This upright carries one finger of a toy grabber. Measure from the nose of the base's top face, x rearward and z up.

It stands on that face and is glued into a slot 27.95 mm long and 4.05 mm wide, centred at x = 18.5, in a 4 mm plywood base. The slot's width follows the measured sheet of each batch, plus 0.05 mm. A finger link pivots on its outer face at (-18.5, 35.5), on a collar with an 8 mm flange. The collar's 3 mm screw reaches 5 mm past that face, and a rocker running 0.85 mm behind the plate leaves no room for a nut. The screw's point stands 1 mm out of a 4 mm plate there, and a notch in the rocker clears it. The rocker's own pivot is at (-11, 24): the plate fits round its 4 mm barrel, in 4.3 mm between flange and screw head.

A nut, 6.4 mm over its corners, swings through the plate's layer from (-21.5, 10.3) through (-10.5, 6.7) to (-5.1, 7.8).

A hard squeeze puts about 190 N on the rocker pivot and 135 N on the other. We build 1,000 a year, for indoor use, without tooling.

The slot and the 4.3 mm between flange and head both point to 4 mm sheet. I choose birch plywood, which glues to the base, and cut it by laser, since no tooling is allowed.

The tab is 28 mm long, a shade longer than its slot, so it holds while the glue sets. Chamfers of 0.6 mm start it. The foot stands on the base from the nose back to x = 38.

With no room for a nut, the finger link's screw cuts its own thread in a drilled 2.2 mm pilot. The wood round it has a 7 mm radius, so the 8 mm flange stands fully on it. The rocker's barrel has a 4.2 mm hole, and 190 N on 4 × 4 mm is 12 MPa.

A bay in the front edge, with its roof at z = 13, lets the swinging nut pass with 2 mm to spare. Behind the pivots the back slopes down to the foot, which braces them and drops wood that carries little.

The model, in build123d:

```python
"""Palm plate, drawn flat from the nose of the base's top face: x rearward, y up, thickness along z."""

import math
from build123d import *

SHEET = 4  # birch plywood, picked at 3.8 to 4.1
TAB_LEAD = 0.6  # chamfer that starts a tab into its slot
PILOT_D = 2.2  # drilled; a 3 mm tapping screw cuts its thread here
COLLAR_D = 4
RUN_D = COLLAR_D + 0.2  # the rocker's collar turns in this hole
FINGER_PIVOT = Vector(-18.5, 35.5)
ROCKER_PIVOT = Vector(-11, 24)
SPINE_PALM_LENGTH = 38
PALM_TAB_X, PALM_TAB_LENGTH = 18.5, 28
PALM_RIM = [
    ((-1, 0), 0, 0),  # foot
    ((SPINE_PALM_LENGTH, 0), 0, 0),
    ((SPINE_PALM_LENGTH - 3, 6), 3, 0),  # back of the hand
    (FINGER_PIVOT, 7, 0),
    ((-13, 18), 5, 0),
    ((-2, 10), -3, 0),  # bay for the swinging nut
]


def turned(point, angle):
    return point.rotate(Axis.Z, angle)


def heading(vector):
    return math.degrees(math.atan2(vector.Y, vector.X))


def meet(a, radius_a, b, radius_b, side):
    """Where two circles cross: left of the line from a to b (side 1), or right of it (-1)."""
    span = (b - a).length
    angle = math.degrees(math.acos((radius_a**2 + span**2 - radius_b**2) / (2 * radius_a * span)))
    return a + turned(Vector(radius_a, 0), heading(b - a) + side * angle)


def tangent_points(corner, following):
    """The two ends of the edge that leaves one round corner and runs into the next."""
    a, radius_a, sweep = Vector(corner[0]), corner[1], corner[2]
    b, radius_b = Vector(following[0]), following[1]
    if sweep:
        centre = meet(a, abs(sweep - radius_a), b, abs(sweep - radius_b), math.copysign(1, sweep))
        return a + (a - centre) * radius_a / (sweep - radius_a), b + (b - centre) * radius_b / (sweep - radius_b)
    outward = turned((b - a).normalized(), -math.degrees(math.acos((radius_a - radius_b) / (b - a).length)))
    return a + outward * radius_a, b + outward * radius_b


def outline(rim):
    """A sketch of tangent lines and arcs."""
    with BuildSketch() as sketch:
        with BuildLine():
            edges = []
            for corner, following in zip(rim, rim[1:] + rim[:1]):
                start, end = tangent_points(corner, following)
                edges.append(RadiusArc(start, end, -corner[2]) if corner[2] else Line(start, end))
            for corner, before, after in zip(rim, edges[-1:] + edges, edges):
                if corner[1]:
                    TangentArc(before @ 1, after @ 0, tangent=before % 1)
        make_face()
    return sketch.sketch


with BuildPart() as palm:
    with BuildSketch() as profile:
        add(outline(PALM_RIM))
        with Locations((PALM_TAB_X, -SHEET / 2)):
            Rectangle(PALM_TAB_LENGTH, SHEET)
        chamfer(profile.vertices().group_by(Axis.Y)[0], TAB_LEAD)
    extrude(amount=SHEET)
    with Locations(FINGER_PIVOT):
        Hole(PILOT_D / 2)
    with Locations(ROCKER_PIVOT):
        Hole(RUN_D / 2)

result = palm.part
```
